A knob on the front of the milling machine's saddle sets the backlash of the table's nuts. Nothing yet stops the operator from pulling it out together with its shaft, and that is this part's job. Allow for a pull of 100 N.

Measured from the saddle's face, the chromed steel knob has a rim 52 mm across up to 2 mm, a groove 40 mm across from 2 to 4.15 mm, then 52 mm again up to 16 mm. It is already on its shaft when it goes into the saddle, and must still turn freely through 270 degrees.

Above the knob's axis the face is free to a radius of 55 mm; a wiper lies 48 mm below. The cast iron face can be tapped. Coolant runs over it. We need 200 a year.

A closed ring cannot pass the knob's 52 mm rims, so I use a sector of 124 degrees that slides into the groove from above, where the face is free.

It is a 4 mm plate with an outer radius of 45 mm. Towards the knob it is stepped down to a lip 1.95 mm thick, which runs in the 2.15 mm groove. The step makes room for the rear rim, with 0.2 mm around it. The lip ends 0.2 mm short of the groove's floor, so the knob turns freely.

A pull of 100 N, acting at the lip's edge 6 mm from its root, bends a section 57 mm long and 1.95 mm thick with 17 MPa. Brass carries that, rubs well on the chromed knob and does not rust. The plate is milled from flat stock, the step first.

Two M4 screws hold it, at a radius of 36 mm, so their 7.6 mm heads stay 6 mm clear of the knob.

The part in CadQuery (millimetres):

```python
"""Knob sector. Its edge lies in the knob's groove and keeps it in."""

import math
import cadquery as cq


def polar(radius, angle):
    return radius * math.cos(math.radians(angle)), radius * math.sin(math.radians(angle))


CLEAR = {3: 3.4, 4: 4.5, 5: 5.5, 6: 6.6, 8: 9, 10: 11, 12: 13.5, 16: 17.5, 20: 22}

SECTOR_HOLES = [polar(36, 40), polar(36, 140)]

ring = cq.Workplane("XY").circle(45).circle(20.2).extrude(4)
recess = cq.Workplane("XY").circle(26.2).extrude(2.05)
outside = (
    cq.Workplane("XY")
    .polyline([(0, 0), polar(90, 28), (90, -60), (-90, -60), polar(90, 152)])
    .close()
    .extrude(4)
)
holes = cq.Workplane("XY").pushPoints(SECTOR_HOLES).circle(CLEAR[4] / 2).extrude(4)

sector = ring.cut(recess).cut(outside).cut(holes)

result = sector
```
